A tracked undercarriage has two side frames. Two identical beams join them, and customers weld their machine on top.

Measured from the machine's middle and from the floor:
- The frames' inner walls stand at 177.5 mm to each side. Their tops lie at 269 mm, with corners of about 20 mm radius.
- The beam's top lies at 267 mm and must be flat for welding.
- The tracks bear on the ground at 255 mm to each side.
- The payload is 9.8 kN, and at worst all of it stands on the middle of one beam.
- When the tracks pull opposite ways at full torque, to spin the machine on the spot, each frame pushes each beam's end fore or aft with 4.0 kN.
- It works in mud and on rough ground, which twists the frames against each other.
- 600 are needed a year.

The beam is bent in two directions and twisted on rough ground, so a closed section suits it. I take S355 tube, 120 × 60 × 5, and stand it upright because the payload gives the larger moment.

Payload: 4.9 kN × 255 mm = 1,250 N m, about 26 MPa. Spinning: 4.0 kN × 177.5 mm = 710 N m across the narrow side, about 22 MPa. Both are low for S355, which leaves room for shocks and for the welds at the ends.

The tube is sawn to 365 mm, 5 mm longer at each end than the gap between the frames. The ends are then coped to the frame's outline. The lower part butts against the wall, and the upper part reaches over the rounded corner, so the weld follows the frame instead of bridging a wide gap. The top stays plain, without holes, since each customer welds on something different.

CAD program (FreeCAD, mm):

```python
"""Crossbeam.

X runs across the machine and Z up. The origin is the beam's centre, 207 mm above the floor.
"""

import FreeCAD as App
import Part
from FreeCAD import Vector

TRACK_X = 255  # from the middle of the machine to the middle of a track
TREAD_R = 174
AXIS_Z = TREAD_R
FRAME_W = 155
FRAME_CORNER = 20
FRAME_TOP = AXIS_Z + 95
BEAM_W, BEAM_H, BEAM_T, BEAM_R = 60, 120, 5, 8
BEAM_TOP = FRAME_TOP - 2
BEAM_HALF = TRACK_X - FRAME_W / 2
BEAM_HORN = 5  # reaches over the frame's corner


def rounded_box(length, width, height, centre, axis, radius):
    """A centred box with its edges along the axis rounded."""
    box = Part.makeBox(length, width, height, centre - Vector(length, width, height) / 2)
    edges = [e for e in box.Edges if abs(e.tangentAt(e.FirstParameter).dot(axis)) > 0.99]
    return box.makeFillet(radius, edges)


X_AXIS = Vector(1, 0, 0)
Y_AXIS = Vector(0, 1, 0)

length = 2 * (BEAM_HALF + BEAM_HORN)
beam = rounded_box(length, BEAM_W, BEAM_H, Vector(0, 0, 0), X_AXIS, BEAM_R)
beam = beam.cut(
    rounded_box(length, BEAM_W - 2 * BEAM_T, BEAM_H - 2 * BEAM_T, Vector(0, 0, 0), X_AXIS, BEAM_R - BEAM_T)
)

# the ends are coped to the side frames' corners
frame_z = FRAME_TOP - BEAM_TOP + BEAM_H / 2
for x in (-TRACK_X, TRACK_X):
    frame = rounded_box(FRAME_W, 2 * BEAM_W, 2 * BEAM_H, Vector(x, 0, frame_z - BEAM_H), Y_AXIS, FRAME_CORNER)
    beam = beam.cut(frame)

result = beam.removeSplitter()
Part.show(result)
```
